- The middle of a portable robot's three-armed magnetic base. It joins the robot's foot to three side plates.
- Datum: the centre of its top face; angles in plan.
- Side plates: aluminium, 4 mm thick, inner faces 72.6 mm from the centre, facing 60°, 180° and 300°; tops flush with the top face; joined permanently.
- Magnets: start 93 mm from the centre toward 0°, 120° and 240°.
- Foot: flat sole, 149 mm across; four M8 bolts on a 132 mm circle at 12°, 102°, 192° and 282°. They reach 15.9 mm below the top face and pull 12.5 kN each.
- Two 8 mm locating pins on the same circle at 57° and 237°, 7 mm deep, bonded.
- Load: 180 N m tipping, 130 N m twist.
- Outdoor decks, spray. 300 a year.

The three side plates set a triangle with flat sides 72.6 mm from the centre. Its corners are cut off at 90 mm, 3 mm short of the magnets.

The plate is 12 mm thick because the bolts thread straight into it: that gives M8 one and a half diameters of thread without inserts. Tipping adds at most 4 × 180 / (4 × 0.132) = 1.4 kN to a bolt, far below its 12.5 kN preload.

5052 sheet welds well and resists spray. Laser cutting gives the outline without a tool, and the flat edges meet the side plates for welding. The welds go underneath, because the foot's sole reaches 1.9 mm over the joints.

Welding pulls the plate about, so the holes come afterwards: four M8 right through and two reamed to 8.02 mm, 8 mm deep, for the bonded pins. One pin hole lies only 2.7 mm from the plate's edge, where the welded side plate backs it. Powder coat goes on last, with all six holes plugged: it would fill the threads and close the pin holes, which have only 0.02 mm of room.

The model, in build123d:

```python
"""Base top plate. Its underside lies at z = 0, its top face at z = 12."""

import math
from dataclasses import dataclass
from build123d import *

POSE = (-35, -93, 61.5, -60, -90, 0)
RETAINED = 0.02  # room for the pins' adhesive, on the diameter
PITCH = {2: 0.4, 2.5: 0.45, 3: 0.5, 4: 0.7, 5: 0.8, 6: 1, 8: 1.25}
BASE_ARMS = (68, 188, 308)  # directions of the three arms on the assembled robot; the plate is drawn with the first along x
BASE_BEND = 96
SIDE_THICKNESS = 4
SIDE_ANGLE = 30
TOP_THICKNESS, TOP_REACH = 12, 90
MAGNET_WIDTH = 58
SIDE_OFFSET = BASE_BEND / 2 + (MAGNET_WIDTH / 2 + SIDE_THICKNESS) * math.cos(math.radians(SIDE_ANGLE))  # middle to a side's outer face
FOOT_CIRCLE = 132
FOOT_ANGLES, FOOT_DOWEL_ANGLES, FOOT_DOWEL = range(45, 360, 90), (90, 270), 8
FLIP = Rot(180, 0, 0)


@dataclass
class Holes:
    """Like holes. Each place is a mouth, with z out of the metal; thread is the tapped length, bore a counterbore's diameter and depth."""
    places: list
    d: float
    depth: float
    through: bool = False
    thread: float = 0
    fine: float = 0
    bore: tuple = (0, 0)
    sink: float = 0
    reamed: bool = False

    @property
    def pitch(self):
        return self.fine or PITCH[self.d]

    @property
    def drill(self):
        return round(self.d - self.pitch + 0.01, 1) if self.thread else self.d


def on_circle(d, z, angles, down=False):
    return [Rot(0, 0, a) * Pos(d / 2, 0, z) * (FLIP if down else Pos()) for a in angles]


def tapped_through(places, screw, depth, **more):
    return Holes(places, screw, depth, through=True, thread=depth, **more)


def corners(steps):
    """(radius, z) round a half section that is given as (diameter, z) or (diameter, z, chamfer)."""
    spots, out = [Vector(d / 2, z) for d, z, *_ in steps], []
    for k, (here, step) in enumerate(zip(spots, steps)):
        near = (spots[k - 1], spots[(k + 1) % len(spots)])
        out += [here + (other - here).normalized() * step[2] for other in near] if len(step) > 2 else [here]
    return [(round(p.X, 4), round(p.Y, 4)) for p in out]


def half_section(steps):
    with BuildSketch(Plane.XZ) as sketch:
        Polygon(*corners(steps), align=None)
    return sketch.sketch


def hole_body(h):
    steps = [(0, 0), (h.d, 0)]
    if h.bore[0]:
        steps[1:] = [(h.bore[0], 0), (h.bore[0], -h.bore[1]), (h.d, -h.bore[1])]
    elif h.sink:
        steps[1:] = [(h.sink, 0), (h.d, (h.d - h.sink) / 2)]
    if h.through:
        steps += [(h.d, -h.depth), (0, -h.depth)]
    else:
        steps += [(h.d, -h.thread), (h.drill, -h.thread)] if h.thread else []
        steps += [(h.drill, -h.depth), (0, -h.depth - 0.3 * h.drill)]
    with BuildPart() as body:
        revolve(half_section(steps))
    return body.part


def drill(holes):
    """Cuts each pattern of holes out of the piece that is being built."""
    for pattern in holes.values():
        body = hole_body(pattern)
        with Locations(*pattern.places):
            add(body, mode=Mode.SUBTRACT)


def top_plate_holes():
    turn = Rot(0, 0, -POSE[0] - BASE_ARMS[0])
    return {"foot": tapped_through([turn * p for p in on_circle(FOOT_CIRCLE, TOP_THICKNESS, FOOT_ANGLES)], 8, TOP_THICKNESS),
            "dowels": Holes([turn * p for p in on_circle(FOOT_CIRCLE, TOP_THICKNESS, FOOT_DOWEL_ANGLES)], FOOT_DOWEL + RETAINED, 8, reamed=True)}


with BuildPart() as part:
    with BuildSketch():
        RegularPolygon(SIDE_OFFSET - SIDE_THICKNESS, 3, major_radius=False)
        RegularPolygon(TOP_REACH, 3, major_radius=False, rotation=60, mode=Mode.INTERSECT)
    extrude(amount=TOP_THICKNESS)
    drill(top_plate_holes())

result = part.part
```
